Each stage has two flat silicone cable bands, clamped at both ends. That makes four clamps per stage and 120 a year. Please design the cap that presses the band onto its flat seat.

Datum: on the seat, midway between the two clamp screws, with y along the band. The screws are M3, at x ±24.5. The band is 14 mm thick. For the clamp, its end is cut down to 40 mm wide from y −20 to 5; the rest of the band is 54 mm wide.

The band contains wires and an air tube. It has to be squeezed by 0.8 mm, no more, however hard the fitter tightens the screws. It flexes constantly beyond the clamp and must not creep out. One of the clamps passes over a fixed bracket, so keep within 17 mm of the seat, and within x ±31.

The squeeze must not depend on the fitter, so the cap is a rigid bridge that bottoms on the seat. Its opening is 40 mm wide and 13.2 high. The 14 mm band is pressed by 0.8 mm, and then metal meets metal.

It is milled from 6061-T6 and tumbled to take off the edges that could cut silicone. Overall it is 58 x 25 x 15.2 mm. The legs are 9 mm wide, which leaves 1.5 mm on either side of the 6 mm counterbores. Those sink the M3 heads flush, so nothing stands up toward the bracket.

The roof is 2 mm thick and covers 15 mm of the band, from y −20 to −5; between the screws the band lies open. A shallow slot, 38 x 4 mm and 1 mm deep, crosses the roof.

CAD program (CadQuery, mm):

```python
"""Clamp cap."""

import cadquery as cq

BAND_T = 14
TONGUE_W = 40
CLAMP_SQUEEZE = 0.8
CLAMP_W = 58
CLAMP_L = 25
CLAMP_SCREW = 24.5
CLAMP_EAR = 5
CLAMP_ROOF = 2
CLAMP_SLOT = (38, 4, 1, -16)  # across the cap's roof: length, width, depth, place
CLEARANCE = {3: 3.4, 4: 4.5, 5: 5.5, 6: 6.6}
COUNTERBORE = {3: (6, 3.2), 4: (8, 4.3), 5: (9.5, 5.5), 6: (11, 6.5)}

STANDING = (True, True, False)
CLAMP_H = BAND_T + CLAMP_ROOF - CLAMP_SQUEEZE

notch = (
    cq.Workplane("XY")
    .box(TONGUE_W, 2 * CLAMP_EAR, CLAMP_H, centered=STANDING)
    .edges("|Z and <Y")
    .fillet(3.5)
)
band = cq.Workplane("XY").box(TONGUE_W, 2 * CLAMP_L, BAND_T - CLAMP_SQUEEZE, centered=STANDING)

length, width, depth, place = CLAMP_SLOT
cap = (
    cq.Workplane("XY", origin=(0, CLAMP_EAR - CLAMP_L / 2, 0))
    .box(CLAMP_W, CLAMP_L, CLAMP_H, centered=STANDING)
    .edges("|Z")
    .fillet(1.5)
    .cut(notch)
    .cut(band)
    .faces(">Z")
    .workplane(origin=(0, place, CLAMP_H))
    .slot2D(length, width)
    .cutBlind(-depth)
    .faces(">Z")
    .workplane(origin=(0, 0, CLAMP_H))
    .pushPoints([(-CLAMP_SCREW, 0), (CLAMP_SCREW, 0)])
    .cboreHole(CLEARANCE[3], *COUNTERBORE[3])
)

result = cap
```
